- Sets the distance between an unbalance weight and the bearing that locates a vibrator shaft lengthwise.
- Shaft journal: 49.98 mm diameter.
- Datum: the weight's end face. The bearing's inner ring starts 10 mm from it, and a circlip closes the far side of the bearing.
- The weight has a 55 mm bore and an 80 mm hub. Its keyway, 16 mm wide and reaching 31.8 mm from the axis, is open at the end face. The shaft's 55 mm seat ends 0.5 mm inside the weight's face.
- Stay within 75 mm diameter, clear of rollers and outer ring.
- Turns with the shaft at 3810 rpm in oil; end load up to 0.5 kN.
- Volume: 100 a year.

Both end faces have to bear on the right things: the weight on one side and only the inner ring on the other. A thin sleeve would slip into the weight's 55 mm bore, so the outside is 65 mm. After the 0.5 mm chamfers, a ring 4.5 mm wide still rests on the weight.

That ring has an area of π/4 × (64² − 55²) = 841 mm². The weight's keyway takes about 16 × 4.5 = 72 mm² of it, so 0.5 kN presses on 769 mm² with only 0.65 MPa. Strength decides nothing here; plain S355 does, turned from bar and blackened.

The length is 10 mm, which fills the gap exactly. The bore is 50.2 mm, loose enough to slide over the journal by hand. Chamfers on all four edges keep burrs off the faces that set the bearing's position.

The part in CadQuery (millimetres):

```python
"""Bearing spacer."""

import cadquery as cq

EXCITER_BEARING = (50, 110, 40)
END_FLOAT = 5  # the shaft is located at its motor's end and slides this far either way in the other bearing
SPACER_T = 2 * END_FLOAT
SHAFT_D = 65

result = (
    cq.Workplane("XY")
    .circle(SHAFT_D / 2)
    .circle((EXCITER_BEARING[0] + 0.2) / 2)
    .extrude(SPACER_T)
    .edges("%CIRCLE")
    .chamfer(0.5)
)
```
